A ball nut must lift a moving frame through a link between the frame's two side bars. The datum is midway between two guide rods; y runs to the rear and z starts at the link's underside.

- Side bars: inner faces at x ±51.5, each with two M3 holes at y 18, z 5 and 15.
- Guide rods: 10 mm, at x ±32, y 0. Fixed bush housings reach back to y 11.5. At the bottom of its stroke the link sinks into a pocket in the lower housing, open from y 11.5 to 24.5 for the arms, and back to y 53 between x ±24 for the nut.
- Ball nut: axis at y 37, body 20 mm, flange below. Four M3 screws on a 29 mm circle, at 30 degrees either side of the x axis. It needs 0.5 mm of float for alignment.
- Rubber pads at x ±35, y 18 stop the link at both ends of its stroke.
- A proximity switch with 2 mm range on all metals faces forward at y 51 and must detect the link.
- Thrust: 125 N running, 280 N peak.
- 25 links a year.

The nut is 19 mm behind the side bars' screws, so thrust twists the link as well as lifting it. At 280 N the twist is 280 x 19 = 5,320 N mm, half to each end. Two M3 screws 10 mm apart resist it with 2,660/10 = 266 N each. A height of 20 mm takes both screws, each 5 mm from an edge.

The link is milled from aluminium 6061-T6 plate. Its arms are 10 mm thick, from y 13 to 23, so they clear the bush housings and meet the rubber pads squarely.

A boss 42 mm wide reaches back to y 50 round the nut. The bore is 20.5 mm, which gives the nut its float until the flange is tightened. The boss's rear face runs 1 mm from the switch, so no separate target is needed.

Radii of 4.5 mm join arms and boss.

The part in CadQuery (millimetres):

```python
"""Yoke. Ties the Z nut to both side bars of the frame."""

import math
import cadquery as cq

PITCH = {3: 0.5, 4: 0.7, 5: 0.8, 6: 1, 10: 1.5}
LEAD_IN = 0.5  # chamfer at the mouth of every fit
POINT = 0.3  # height of a 118 degree drill point, in diameters
NUT_FLOAT = 0.5  # the nut is free in its bore, and its flange is tightened last, with the nut run up to the ball screw's fixed bearing
Z_SCREW_Y = 37
Z_NUT_SIZE = (20, 26, 36, 5, 22, 29, 3)
Z_NUT_ANGLES = (60, 120, 240, 300)
YOKE_H = 20
YOKE_Y = (13, 23)
YOKE_BOSS = (42, 50)
YOKE_SCREW_Y = 18
YOKE_SCREWS = [(-5, 0), (5, 0)]  # along the height, from its middle
FRAME_W = 115
BAR_T = 6
FRAME_IN = FRAME_W / 2 - BAR_T


def tapped(plane, points, m, depth):
    """Blind threads to cut along the plane's normal; the core hole runs three pitches deeper."""
    core, end = m - PITCH[m], depth + 3 * PITCH[m]
    thread = (
        cq.Workplane("XZ")
        .polyline(
            [
                (0, 0),
                (m / 2, 0),
                (m / 2, depth),
                (core / 2, depth),
                (core / 2, end),
                (0, end + POINT * core),
            ]
        )
        .close()
        .revolve(360, (0, 0), (0, 1))
        .val()
    )
    return cq.Workplane(plane).pushPoints(points).eachpoint(lambda loc: thread.moved(loc), True)


def bolt_circle(nut, angles):
    return [(nut[5] / 2 * math.cos(math.radians(a)), nut[5] / 2 * math.sin(math.radians(a))) for a in angles]


Z_NUT_SCREWS = [(x, Z_SCREW_Y + y) for y, x in bolt_circle(Z_NUT_SIZE, Z_NUT_ANGLES)]

boss = cq.Workplane("XY", origin=(0, YOKE_Y[0], 0)).box(
    YOKE_BOSS[0], YOKE_BOSS[1] - YOKE_Y[0], YOKE_H, centered=(True, False, False)
)

yoke = (
    cq.Workplane("XY", origin=(0, YOKE_Y[0], 0))
    .box(2 * FRAME_IN, YOKE_Y[1] - YOKE_Y[0], YOKE_H, centered=(True, False, False))
    .union(boss)
    .edges("|Z and (not <X) and (not >X)")
    .fillet(4.5)
    .faces("<Z")
    .workplane(origin=(0, Z_SCREW_Y, 0))
    .hole(Z_NUT_SIZE[0] + NUT_FLOAT)
    .faces("<Z")
    .edges(cq.selectors.RadiusNthSelector(-1))
    .chamfer(LEAD_IN)
)

yoke = yoke.cut(tapped(cq.Plane.XY(), Z_NUT_SCREWS, 3, 9))
for side in (-1, 1):
    end_face = cq.Plane((side * FRAME_IN, YOKE_SCREW_Y, YOKE_H / 2), xDir=(0, 0, 1), normal=(-side, 0, 0))
    yoke = yoke.cut(tapped(end_face, YOKE_SCREWS, 3, 11))

result = yoke
```
